The staining chamber of a gel instrument is open at the top, and this part closes what the film holder doesn't need. It lies in a plane tilted 6°, rising to the rear; measure in that plane from the centre of the loading slot. The chamber's rim below is about 138 mm wide and runs from 15 mm in front to 37 mm behind. The holder passes through within 129 x 20 mm. A lip on the chamber, 112 mm wide, stands up from 13.8 to 11.9 mm in front. Over it is an outer cover with a slot 143 x 28 mm, whose ends drip, and a foam seal 152 x 38 mm that presses on this part from above. The grip of the holder, 27 mm deep, rests on it along its rear edge. A polypropylene air tube, 20 mm square and open at the top, hangs in the chamber from this part's underside, from about 11 to 31 mm behind; this part must carry it and close its top. Acid, buffer and 75 °C air reach it. It must join the polypropylene chamber watertight. Volume: 400 a year.

It is a flat plate with one opening, so it is cut by laser from 2 mm polypropylene sheet and needs no tool. The same plastic as the chamber lets me weld it on round the rim.

The plate measures 152 x 56 mm. It reaches 4.5 mm past each end of the slot above, so what drips there lands on the plate, inside the seal. It also gives the foam a full face to press on at the ends. The opening is 130 x 21.5 mm, which leaves the holder about half a millimetre at each end. At the front it has a notch for the chamber's lip, with 0.3 mm at the ends; the lip then locates the plate for welding. Behind the opening the sheet stays whole. It closes the head of the chamber there and carries the rear edge of the grip. It also closes the air tube, which is welded to the underside before the plate goes on the chamber.

CAD program (build123d, mm):

```python
"""Chamber top."""

from math import radians, tan
from build123d import *

GAP = 0.3
DRAFT = 1
SEAT_LIP = (56, -13.8)
WELL = (65, 11.5)
HEAD_BACK = 33
ROOF_T = 2
CUT = Mode.SUBTRACT
XY = Plane.XY


def lean(height, angle=DRAFT):
    return abs(height) * tan(radians(angle))


def block(x0, x1, y0, y1, z0, z1, taper=0, r=0, mode=Mode.ADD, plane=XY):
    """A block that narrows by taper on its way from z0 to z1."""
    ends = []
    for z, less in ((z0, 0), (z1, lean(z1 - z0, taper))):
        with BuildSketch(plane.offset(z)) as s, Locations(((x0 + x1) / 2, (y0 + y1) / 2)):
            Rectangle(abs(x1 - x0) - 2 * less, abs(y1 - y0) - 2 * less)
            if r:
                fillet(s.vertices(), r - less)
        ends.append(s.sketch)
    loft(ends, ruled=True, mode=mode)


def pad(at, size, z0, z1, **how):
    block(at[0] - size[0] / 2, at[0] + size[0] / 2, at[1] - size[1] / 2, at[1] + size[1] / 2, z0, z1, **how)


with BuildPart() as p:
    block(-76, 76, -19, HEAD_BACK + 4, -ROOF_T, 0, r=3)
    pad((0, 0), (2 * WELL[0], 2 * WELL[1] - 1.5), -ROOF_T, 0, r=1.5, mode=CUT)
    block(-SEAT_LIP[0] - GAP, SEAT_LIP[0] + GAP, SEAT_LIP[1] - 0.5, 0, -ROOF_T, 0, mode=CUT)

result = p.part
```
